We need a plate to close the drone's electronics bay from below. Measure x from the centreline and y forward from the middle of the rotors. It presses a foam seal, 0.5 mm thick when squeezed, against the frame's underside: side beams outward from x ±95, crossbeams at y -34 to -14 and 225 to 245. The frame has M3 threads at x ±100, y 20, 90 and 160, and M4 threads at x ±70, y -29.5 and 229.5. The front legs' flanges lie beyond x ±100 from y 171 to 227, at the same height. So do the tank's rails, beyond x ±104 from y -110 to 130. Inside, a light circuit tray is held by M3 screws at x ±71, y 170. Below hangs an 80 g radar with M4 threads at x ±32, y 214, with its lead at x 16. Spray and wash water hit the underside. Yearly need: 3,000.

The loads are small, so sealing and weight decide. A flat sheet of 5052-H32, 1.5 mm thick, weighs about 0.23 kg. It is stiff enough over the 190 mm bay because screws hold all four edges. It is laser cut, which needs no tool and lets the hole pattern change, then anodised against pesticide.

The outline is 207 × 281 mm, so the sheet overlaps each side beam by 8.5 mm and stops 0.5 mm short of the tank's rails. At the front legs it is notched back to x ±99.7. This clears their flanges by 0.3 mm and still leaves 4.7 mm of sealing land.

The tray's two screws can't find a thread in 1.5 mm of sheet, so 4.2 mm holes take pressed-in M3 nuts. The radar has threads of its own and needs only clearance holes, with a 14 mm hole for its lead between them. Its top covers all three holes and must be bedded in silicone sealant, or wash water gets into the bay through them.

The part in build123d (millimetres):

```python
"""Floor."""

import math
from functools import cache
from build123d import *

CLEAR = {3: 3.4, 4: 4.5, 5: 5.5, 6: 6.6}
CLINCH_HOLE = 4.2  # for an M3 self-clinching nut
FRAME_Z = 361
MIDDLE_Y = -14
NOSE_Y = 245
CROSS_W = 20
FLANGE_SCREW_IN = 15.5
FLOOR_T, FLOOR_W, FLOOR_NOTCH_X = 1.5, 207, 99.7  # it is notched for the front legs' sockets
FLOOR_SCREWS = [(x, y) for x in (-70, 70) for y in (MIDDLE_Y - FLANGE_SCREW_IN, NOSE_Y - FLANGE_SCREW_IN)]
FLOOR_EDGE_X, FLOOR_EDGE_YS = 100, (20, 90, 160)  # screws along the side beams
HUB_Y = 170
HUB_SCREW_X = 71
TERRAIN_Y = 214
TERRAIN_SCREW_X = 32
LEAD_HOLE = 14
LEG_D = 28
LEG_BEND = 56
LEG_Y = 25
FOOT_Y = 200
LEG_LEAN = 6.7
LEG_SPLAY = 16
LEG_FLANGE_L = 56
LEG_FLANGE_R = 7
SIDES = (1, -1)
CUT = Mode.SUBTRACT


def sin(angle):
    return math.sin(math.radians(angle))


def cos(angle):
    return math.cos(math.radians(angle))


def tan(angle):
    return math.tan(math.radians(angle))


def polar(r, angle, centre=(0, 0)):
    return centre[0] + r * cos(angle), centre[1] + r * sin(angle)


LEG_TOP = (FRAME_Z - LEG_D / 2) / cos(LEG_LEAN)  # from the foot tube's axis to the frame's underside, in the leg's plane
LEG_KNEE = polar(LEG_BEND, LEG_SPLAY, (FOOT_Y, LEG_BEND))
LEG_TOP_Y = LEG_KNEE[0] - (LEG_TOP - LEG_KNEE[1]) * tan(LEG_SPLAY)
FLOOR_EDGE_SCREWS = [(s * FLOOR_EDGE_X, y) for s in SIDES for y in FLOOR_EDGE_YS]


def floor_outline():
    rear = MIDDLE_Y - CROSS_W - 2
    with BuildSketch() as outline:
        with Locations((0, (rear + NOSE_Y) / 2)):
            RectangleRounded(FLOOR_W, NOSE_Y - rear, 4)
        with Locations(*[(s * (FLOOR_NOTCH_X + 10), LEG_Y + LEG_TOP_Y) for s in SIDES]):
            RectangleRounded(20, LEG_FLANGE_L + 1, LEG_FLANGE_R, mode=CUT)
        with Locations(*FLOOR_SCREWS):
            Circle(CLEAR[4] / 2, mode=CUT)
        with Locations(*FLOOR_EDGE_SCREWS):
            Circle(CLEAR[3] / 2, mode=CUT)
    return outline.sketch


@cache
def make_floor():
    with BuildPart() as floor:
        with BuildSketch():
            add(floor_outline())
            with Locations(*[(s * TERRAIN_SCREW_X, TERRAIN_Y) for s in SIDES]):
                Circle(CLEAR[4] / 2, mode=CUT)
            with Locations(*[(s * HUB_SCREW_X, HUB_Y) for s in SIDES]):
                Circle(CLINCH_HOLE / 2, mode=CUT)
            with Locations((TERRAIN_SCREW_X / 2, TERRAIN_Y)):
                Circle(LEAD_HOLE / 2, mode=CUT)
        extrude(amount=FLOOR_T)
    return floor.part


result = make_floor()
```
